The body holds a bought welding-torch neck in a robot's clamp and joins it to its lead. It must also keep the weld current, up to 350 A, away from the robot. Measure from the rear face of the clamp. The split clamp has a 26 mm bore and reaches 28 mm forward. Directly behind it, for 16 mm, a flat bracket end stands 15 mm from the torch's axis.

The neck weighs 0.5 kg, and a PTFE tube round its live conductor keeps its outer tube and sleeve dead. Its round sleeve, 21 mm across and 60 mm long, ends flush with the clamp's front and has a hole for an M5 screw 20 mm behind the datum, square to the bracket's direction. The lead's live tail of 15.8 mm enters from the rear up to 40 mm behind the datum. Its 27 mm flange is pressed against an end face 106 mm behind the datum by an M30 × 1.5 union nut. 200 a year; the place is warm and dusty.

Phenolic laminate insulates, stands the warmth near a torch and takes a thread, so one turned piece does every job. At 200 a year a mould would not pay.

The body is 134 mm long and 34 mm thick. Its nose is turned to 25.98 mm for the clamp, and the shoulder behind it stops against the clamp's rear face. The nose wall is only 2.5 mm, but it is squeezed between the clamp and the metal sleeve, so it is loaded in compression.

A flat, 2 mm deep and 17 mm long, bears on the bracket's end. It sets the angle of the torch, so a changed body comes back to the same place. The M5 set screw has 6.5 mm of wall to hold in and enters the sleeve's hole by 1.5 mm, which fixes the neck both ways.

The rear bore of 16 mm takes the lead's tail. The thread ends in a relief groove, so the nut runs up fully.

The model, in build123d:

```python
"""Torch body."""

from dataclasses import dataclass
from functools import cache
from build123d import *

PITCH = {2: 0.4, 2.5: 0.45, 3: 0.5, 4: 0.7, 5: 0.8, 6: 1, 8: 1.25, 10: 1.5}
LEAD_IN = 0.5
CLOSE = 0.02
GRIP_END = 122
BRACKET_T = 16
BRACKET_END = 156
TORCH_X = 171
CLAMP_T = 28
TORCH_D = 34
TORCH_NOSE = 26
TORCH_REAR = 48
TORCH_THREAD = 30
SLEEVE_D = 21
SLEEVE_L = 60
TORCH_TAIL = TORCH_REAR - 16


@dataclass(frozen=True)
class Holes:
    """A pattern of like holes. Each place lies in a hole's mouth, with z pointing out of the metal."""
    name: str
    at: list
    d: float
    depth: float
    tapped: bool = False
    through: bool = False
    reamed: bool = False
    counterbore: tuple = None
    countersink: float = 0
    fine: float = 0

    pitch = property(lambda h: h.fine or PITCH[h.d])
    drilled = property(lambda h: h.depth + 3 * h.pitch if h.tapped and not h.through else h.depth)
    seats = property(lambda h: [at * Pos(0, 0, -h.counterbore[1] if h.counterbore else 0) for at in h.at])


def drill(*patterns):
    for holes in patterns:
        with Locations(*holes.at):
            if holes.counterbore:
                CounterBoreHole(holes.d / 2, holes.counterbore[0] / 2, holes.counterbore[1], holes.depth)
            elif holes.countersink:
                with Locations((0, 0, LEAD_IN)):
                    CounterSinkHole(holes.d / 2, holes.countersink / 2 + LEAD_IN, holes.depth + LEAD_IN, 90)
            else:
                Hole(holes.d / 2, holes.depth)
            if holes.drilled > holes.depth:
                Hole((holes.d - holes.pitch) / 2, holes.drilled)


def bolt_circle(d, count, z, start=0, down=False):
    return [Rot(0, 0, start + k * 360 / count) * Pos(d / 2, 0, z) * Rot(180 * down, 0, 0) for k in range(count)]


def radial(d, count, z, start=0):
    return [at * Rot(0, 90, 0) for at in bolt_circle(d, count, z, start)]


def half_section(*corners):
    """The half section of a round piece from its corners (diameter, z), or (diameter, z, chamfer)."""
    spots, points = [Vector(c[0] / 2, c[1]) for c in corners], []
    for k, corner in enumerate(corners):
        sides = (spots[k - 1], spots[(k + 1) % len(spots)])
        points += [spots[k] + (side - spots[k]).normalized() * corner[2] for side in sides] if len(corner) > 2 else [spots[k]]
    with BuildSketch(Plane.XZ, mode=Mode.PRIVATE) as sketch:
        Polygon(*points, align=None)
    return sketch.sketch


CLAMP_Z = GRIP_END + BRACKET_T
TORCH_FRONT = CLAMP_Z + CLAMP_T
NECK_Z = TORCH_FRONT - SLEEVE_L
NECK_SCREW = Holes("neck screw", radial(TORCH_D, 1, NECK_Z + 12, 270), 5, 8, tapped=True, through=True)


@cache
def make_torch_body():
    """Of phenolic laminate: a second insulation between neck and arm. Its flat bears on the bracket's end and clocks it.

    z runs forward along the torch's axis from the face of the robot's tool flange; the clamp's rear face, the brief's datum, lies at z = 138.
    """
    nose = TORCH_NOSE - CLOSE
    with BuildPart() as body:
        revolve(half_section((16, TORCH_TAIL, LEAD_IN), (TORCH_THREAD, TORCH_TAIL, 1), (TORCH_THREAD, TORCH_REAR - 4), (TORCH_THREAD - 2.4, TORCH_REAR - 4), (TORCH_THREAD - 2.4, TORCH_REAR),
                             (TORCH_D, TORCH_REAR), (TORCH_D, CLAMP_Z), (nose, CLAMP_Z), (nose, TORCH_FRONT, LEAD_IN), (SLEEVE_D, TORCH_FRONT, LEAD_IN),
                             (SLEEVE_D, NECK_Z), (16, NECK_Z)), Axis.Z)
        with Locations((BRACKET_END - TORCH_X, 0, CLAMP_Z)):
            Box(TORCH_D, TORCH_D, BRACKET_T + 1, align=(Align.MAX, Align.CENTER, Align.MAX), mode=Mode.SUBTRACT)
        drill(NECK_SCREW)
    return body.part


result = make_torch_body()
```
